Bundles of cables and hoses run up columns, over a beam and along a moving ram. Design a holder to which a fitter can lash them with ordinary cable ties, up to 4.8 mm wide.

It goes on flat steel plate, and will be painted together with it. The lines cross it side by side in lanes 20 mm apart, the pitch of the drag chains' ends. There are up to nine lanes, counted from the middle one. Thick bundles, up to 46 mm, take several lanes. The fitter must be able to thread a tie with the plate already behind the holder, often reaching in from one side only.

Allow 100 N in any direction from the bundles' weight and the ram's starts. A machine has five, which makes 100 a year.

Ties need something to go round, with room behind it. I fold S235 sheet, 3 thick, into an angle: a leg 15 high that is welded to the plate, and a shelf 45 deep above it. Under the shelf 12 stay free, and its front is open, so a tie can be pushed through and fetched back from one side.

Ten slots of 5 x 12 at a pitch of 20 leave nine tongues, each 15 wide, one for every lane. A 4.8 tie lies flat in the slot's length of 12, and the width of 5 has room for the ties of two neighbouring lanes. The holder is 192 long, which leaves 3.5 of metal outside the last slots. The slots' corners are rounded by 2. The ties don't touch these, but bend round the tongues' lower edges, which the laser leaves sharp. To spare the ties, every cut edge is broken by 0.3 before painting; the model doesn't show this.

A pull of 100 N away from the plate, 30 from the leg, gives 100 x 30 / (192 x 3² / 6) = 10 N/mm² at the bend. Laser and a single bend make it. With only one leg there is also just one side to weld.

The model, in CadQuery:

```python
"""Wide tie bridge."""

import cadquery as cq

STOUT = 3
TIE_PITCH = 20
TIE_SLOT = (5, 12)
TIE_BRIDGE_H = 15
TIE_BRIDGE_L = (-30, 15)
WIDE_BRIDGE = 9

tongues = WIDE_BRIDGE
width = tongues * TIE_PITCH + TIE_SLOT[0] + 2 * STOUT + 1

foot, tip = TIE_BRIDGE_L
bend = 2 * STOUT  # outer radius; the inside radius is STOUT

# Bent sheet, drawn from the side
bridge = (
    cq.Workplane("YZ")
    .moveTo(tip, TIE_BRIDGE_H)
    .lineTo(foot + bend, TIE_BRIDGE_H)
    .tangentArcPoint((foot, TIE_BRIDGE_H - bend), relative=False)
    .lineTo(foot, 0)
    .lineTo(foot + STOUT, 0)
    .lineTo(foot + STOUT, TIE_BRIDGE_H - bend)
    .tangentArcPoint((foot + bend, TIE_BRIDGE_H - STOUT), relative=False)
    .lineTo(tip, TIE_BRIDGE_H - STOUT)
    .close()
    .extrude(width / 2, both=True)
)

# Slots for cable ties; the lines run along y
tie_slots = (
    cq.Workplane("XY", origin=(0, 0, TIE_BRIDGE_H - STOUT))
    .rarray(TIE_PITCH, 1, tongues + 1, 1)
    .box(*TIE_SLOT, STOUT, centered=(True, True, False))
    .edges("|Z")
    .fillet(2)
)

result = bridge.cut(tie_slots)
```
